- Job: hold the inner rings of two ball bearings apart on an elbow shaft, so that an end bolt can clamp the stack without loading the balls.
- Bearings: 698, 8 × 19 × 6 mm, with 8.5 mm between their facing sides. Inner ring 11.5 mm outside; everything beyond 11.8 mm belongs to the stationary outer ring.
- Shaft: 8 mm, with a 0.4 mm chamfer on its leading end. It is pressed through after bearings and spacers are already in the housing, where nobody can reach them.
- Around the part: a stationary sleeve, 16 mm bore, also 8.5 mm long.
- Load: allow 4 kN of clamping from the M5 bolt. It turns with the shaft through 120°, slowly.
- Dry, indoors. 20 a year.

The awkward moment is assembly. A plain 11 mm ring lying in a 16 mm sleeve drops 2.5 mm off centre, and the shaft would hit its face. I give it a belly of 15.6 mm, so it can drop only 0.2 mm. The shaft's chamfer then finds the 8.1 mm bore and lifts the ring onto the axis.

The belly stops 1.5 mm short of each end. There the diameter is 11 mm, so the end faces touch only the inner rings and nothing rubs on the stationary ones.

The end faces have π/4 × (11² − 8.1²) = 43.5 mm², so 4 kN gives 92 MPa. 6061-T6 carries that comfortably. The ring is turned from bar and faced to the same length as the sleeve around it. A difference in length would push the bearing rings sideways against each other when the bolt is tightened.

The model, in FreeCAD:

```python
"""Inner spacer. The axle bolt clamps it and both inner rings between the shaft's head and the drum's boss."""

import FreeCAD as App
import Part
from FreeCAD import Vector

BEARING_BORE = 8
BEARING_W = 6
BEARING_Z = (-7, 7.5)
SPACER_PLAY = 0.1
BELLY_D, BELLY_SETBACK = 15.6, 1.5  # keeps the inner spacer on the axis until the shaft is in
DRUM_BOSS_D = 11
SPACER_LENGTH = BEARING_Z[1] - BEARING_Z[0] - BEARING_W
INNER_BORE = BEARING_BORE + SPACER_PLAY

spacer = Part.makeCylinder(DRUM_BOSS_D / 2, SPACER_LENGTH)
belly = Part.makeCylinder(BELLY_D / 2, SPACER_LENGTH - 2 * BELLY_SETBACK, Vector(0, 0, BELLY_SETBACK))
spacer = spacer.fuse(belly).removeSplitter()
bore = Part.makeCylinder(INNER_BORE / 2, SPACER_LENGTH + 2, Vector(0, 0, -1))
spacer = spacer.cut(bore).removeSplitter()

result = spacer
Part.show(result)
```
